A quadcopter's battery is strapped down on a flat anodised plate and must neither slide nor chafe. This part lies between the two. Places are (x forward, y left) in mm from the plate's centre.
- Pack: up to 105 g, 30 wide and 70 long, in a soft wrapper. It presses with 4.5 N at full lift, besides the strap's pull.
- Flush screw heads, 4.5 across, at (±18, 0) must stay within reach of a key.
- The plate has openings from y ±12.5 outward at x 21 to 29, and from y ±9 outward at x -21 to -32.
- Strap rails stand on both sides, inner faces at y ±16.3.
- It stays put when the pack is lifted off, and adds little height.
- 3,000 a year.

Grip and a soft bed need only a thin sheet: self-adhesive rubber, 1 mm thick, cut on a steel-rule die. The adhesive holds it to the plate when the pack comes off.

The outline follows what must stay open. At the front, a notch 5.4 mm wide runs in past one screw head and clears it by about 0.5 mm on each side. At the rear, a notch that narrows inward does the same for the other. Both screws can be turned without peeling the pad.

The rear part is 15.2 mm wide, inside the plate's rear openings. The front widens to 21 mm and still ends short of the front ones. The pad is 47 mm long, so the pack rests on it over most of its length. All corners are rounded, at 0.8 mm or more, which a bent steel rule can follow.

The part in FreeCAD (millimetres):

```python
"""Battery pad."""

import math
import FreeCAD as App
import Part
from FreeCAD import Vector

PAD = [(14, 2.7, 0.8), (20.6, 2.7, 2), (23.4, 5.4, 3), (24.2, 10.5, 1.6), (10.6, 10.5, 2), (6.8, 7.6, 2), (-23, 7.6, 1.2), (-23.2, 4.8, 1.2), (-15.4, 1.9, 0.8)]
PAD_T = 1


def both_y(half):
    """A row of points and its mirror image in y, as one closed outline."""
    return half + [(x, -y, radius) for x, y, radius in reversed(half)]


def outline(points):
    """The face inside a closed row of (x, y, corner radius)."""
    at, corners = [Vector(x, y, 0) for x, y, radius in points], []
    for k, (x, y, radius) in enumerate(points):
        back = (at[k - 1] - at[k]).normalize()
        on = (at[(k + 1) % len(at)] - at[k]).normalize()
        half = back.getAngle(on) / 2
        reach = radius / math.tan(half)
        middle = (back + on).normalize() * (radius / math.sin(half) - radius)
        corners.append((at[k] + back * reach, at[k] + middle, at[k] + on * reach))
    edges = []
    for (a, mid, b), following in zip(corners, corners[1:] + corners[:1]):
        edges.append(Part.Arc(a, mid, b).toShape())
        edges.append(Part.LineSegment(b, following[0]).toShape())
    return Part.Face(Part.Wire(edges))


pad = outline(both_y(PAD)).extrude(Vector(0, 0, PAD_T))

result = pad
Part.show(result)
```
